- Sits between a robot's tool flange and the adapter of its welding torch. No welding current (300 A, 29 V) may reach the robot, yet the torch must stay centred.
- Datum: the flange's face and axis.
- Flange, to ISO 9409-1-50-4-M6: centring recess 31.5 mm, 6 mm deep. Eight 8 mm counterbores for its own screws open in its face, on a 46 mm circle; their heads lie below the face.
- Adapter: 70 mm outside, centring bore 24 mm.
- Four screws on a 50 mm circle, at 0°, 90°, 180° and 270°, in insulating stems of 8.8 mm that reach 2.5 mm into the gap from the adapter's side. Together they clamp with 10 kN.
- A 6 mm ceramic pin at 45° on the same circle clocks the adapter.
- The 16 mm torch cable turns and slides through the middle.
- Hot, with spatter; 120 a year.

The disc is squeezed for years next to a hot torch, and if it crept the screws would slacken. Phenolic laminate insulates and keeps its shape under heat. The pressure is low: holes, counterbores and chamfers leave about 2,200 mm² on the flange, and 10 kN on that is 4.5 MPa.

It is 4 mm thick, which holds the stems' 2.5 mm with 1.5 mm to spare, and adds little to the torch's overhang. A 3 mm spigot on each side does the centring: 31.44 mm into the flange and 23.94 mm into the adapter. The 20 mm bore gives the cable 2 mm a side and leaves the smaller spigot a wall of about 2 mm.

The four 9 mm holes take the stems. The pin's hole is 6.1 mm, so the pin locates flange and adapter directly and the disc does not fight it. All but these holes is turned from rod in our own shop.

The model, in CadQuery:

```python
"""Insulating disc."""

import math
import cadquery as cq

LEAD_IN = 0.5
PILOT_DEEP = 3
ISO_CIRCLE = 50
ISO_CENTRE = 31.5
ISO_DOWEL = 6
ISO_DOWEL_ANGLE = 45
INSULATOR_THICK = 4
ADAPTER_OUTSIDE = 70
TORCH_WAY = 20
BUSH_OUTSIDE = 9
ADAPTER_BORE = 24
AT_DOWEL = (
    ISO_CIRCLE / 2 * math.cos(math.radians(ISO_DOWEL_ANGLE)),
    ISO_CIRCLE / 2 * math.sin(math.radians(ISO_DOWEL_ANGLE)),
)

# z = 0 is the tool face
insulator = (
    cq.Workplane("XY")
    .circle(ADAPTER_OUTSIDE / 2)
    .extrude(INSULATOR_THICK)
    .edges("%CIRCLE")
    .chamfer(LEAD_IN)
    .faces("<Z")
    .workplane(origin=(0, 0, 0))
    .circle(ISO_CENTRE / 2 - 0.03)
    .extrude(PILOT_DEEP)
    .faces(">Z")
    .workplane(origin=(0, 0, 0))
    .circle(ADAPTER_BORE / 2 - 0.03)
    .extrude(PILOT_DEEP)
    .faces(">Z")
    .workplane(origin=(0, 0, 0))
    .hole(TORCH_WAY)
    .faces("<Z or >Z")
    .edges()
    .chamfer(LEAD_IN)
)

insulator = (
    insulator.faces(">Z")
    .workplane(origin=(0, 0, 0))
    .polarArray(ISO_CIRCLE / 2, 0, 360, 4)
    .hole(BUSH_OUTSIDE)
    .faces(">Z")
    .workplane(origin=(0, 0, 0))
    .pushPoints([AT_DOWEL])
    .hole(ISO_DOWEL + 0.1)
)

result = insulator
```
